This wheel turns the winding shaft of a hand strapping tool in steps and holds it between strokes.

- Shaft: hexagon 21.85 mm across flats, with rounded corners.
- Two pawls, 7.6 mm thick, one driving and one holding. Each pivots 37.5 mm from the shaft axis and meets the wheel 35° round from its own pivot.
- Torque up to 45 N m, always in the same direction.
- It must catch at least every 25°, so that little strap slips back.
- Room: 20.3 mm radius round the axis, 8.1 mm along it.
- The pawls click over it on every stroke, in dust, with little oil.
- 4,000 a year.

Eighteen teeth give a catch every 20°, inside the 25° allowed. The wheel fills the room nearly to its edge, at 20 mm radius, because a larger radius lowers the tooth force: 45 N m / 0.0185 m = 2.4 kN.

The teeth are 3 mm deep. Their loaded faces lean 12° from the radius. With the pivot 35° round, the push then passes about 7 mm to the wheel's side of the pivot and turns the pawl further in. The long back slope lets the pawl ride over on the return. Roots are rounded to 0.5 mm against cracks.

Wear and contact pressure call for 42CrMo4 at 52 HRC. The outline is laser cut from 7.94 mm plate and the 22 mm hexagon broached while soft. After hardening the faces are ground to 7.6 mm, the width of the pawls, which leaves 0.5 mm of side room.

CAD program (CadQuery, mm):

```python
"""Ratchet wheel."""

import math
import cadquery as cq


def polar(r, angle, centre=(0, 0)):
    return centre[0] + r * math.cos(math.radians(angle)), centre[1] + r * math.sin(math.radians(angle))


HEX_CORNER = 1
GROUND_T = 7.6
HEX = 22
TEETH = 18
WHEEL_R = 20
ROOT_R = 17
TOOTH_LEAN = 1.8
TOOTH_LAND = 2.5


def rounded(rows):
    """A plate through rows of (x, z, corner radius)."""
    points = [cq.Vector(x, z) for x, z, _ in rows]
    corners = []
    for i, (_, _, radius) in enumerate(rows):
        corner = points[i]
        before = (points[i - 1] - corner).normalized()
        after = (points[(i + 1) % len(points)] - corner).normalized()
        half = before.getAngle(after) / 2
        setback = radius / math.tan(half)
        middle = corner + (before + after).normalized() * (radius / math.sin(half) - radius)
        arc = (corner + before * setback, middle, corner + after * setback)
        corners.append([(p.x, p.y) for p in arc])

    outline = cq.Workplane("XZ").moveTo(*corners[-1][2])
    for start, middle, end in corners:
        outline = outline.lineTo(*start).threePointArc(middle, end)
    return outline.close().extrude(-GROUND_T)


def hexagon(flats):
    return rounded([(*polar(flats / math.sqrt(3), angle), HEX_CORNER) for angle in range(30, 390, 60)])


def wheel_outline():
    pitch = 360 / TEETH
    tooth = ((WHEEL_R, -TOOTH_LEAN, 0.3), (ROOT_R, 0, 0.5), (WHEEL_R, pitch - TOOTH_LEAN - TOOTH_LAND, 1))
    return rounded([(*polar(r, k * pitch + a), edge) for k in range(TEETH) for r, a, edge in tooth])


result = wheel_outline().cut(hexagon(HEX))
```
